One infrared receiver on a drone has to hear level echoes at 940 nm from every side, although it lies inside a closed housing and faces up. This piece brings the light to it: from the outer face of the housing's roof, on the receiver's axis, there's a 3.9 mm hole through 1.2 mm of roof, the receiver's top lies 7.1 mm down and mustn't be touched, and the tube round it is 8.4 mm wide. It's glued in place, should look dark, and is needed 100,000 times a year.

Level light from all round must turn downward, and a cone does that for every direction at once. I sink a 45° pit into the top of a solid, clear-to-infrared guide. Polycarbonate, with an index of 1.585, reflects totally beyond 39°, so the pit is a mirror without any coating.

The pit is 3.6 mm across and 1.8 mm deep. It sends the light down a stem of 3.8 mm, which just passes the roof's hole and tapers to 3.6 mm for the mould. The stem ends 6.7 mm below the roof's face, 0.4 mm short of the receiver.

Above the roof the knob is 5.8 mm across and 3.5 mm high. Its shoulder overlaps the hole by 0.9 mm all round, which sets the height and gives the glue a seat.

It's moulded in a polished tool, parted and gated at that shoulder, so no mark lies in the light's path. A dark tint hides the inside.

CAD program (FreeCAD, mm):

```python
"""Head knob. A solid light guide, black to the eye: the 45 degree pit in its top mirrors level echoes from all round down its stem, onto the receiver."""

import math

import FreeCAD as App
import Part
from FreeCAD import Vector

HEAD_Z1 = 80.7
KNOB_D, KNOB_H, KNOB_TOP, KNOB_PIT = 5.8, 3.5, 4, 3.6
KNOB_STEM, RECEIVER_H = 3.8, 4
HEAD_BOARD = (19, 20.4, 0.8)
HEAD_BOARD_Z = 68.8

r, foot = KNOB_D / 2, HEAD_BOARD_Z + HEAD_BOARD[2] + RECEIVER_H + 0.4 - HEAD_Z1
outline = Part.makePolygon([Vector(x, 0, z) for x, z in (
    (r - 0.03, 1), (r, 0), (KNOB_STEM / 2, 0), (KNOB_STEM / 2 - 0.1, foot), (0, foot),
    (0, KNOB_H - KNOB_PIT / 2), (KNOB_PIT / 2, KNOB_H), (KNOB_TOP / 2, KNOB_H))])

# The side bulges outwards with a radius of 5
top, rim = Vector(KNOB_TOP / 2, 0, KNOB_H), Vector(r - 0.03, 0, 1)
chord = rim - top
outward = Vector(-chord.z, 0, chord.x).normalize()
middle = (top + rim) * 0.5 + outward * (5 - math.sqrt(5**2 - (chord.Length / 2)**2))
side = Part.Arc(top, middle, rim).toShape()

profile = Part.Face(Part.Wire(outline.Edges + [side]))
knob = profile.revolve(Vector(0, 0, 0), Vector(0, 0, 1), 360)

result = knob
Part.show(result)
```
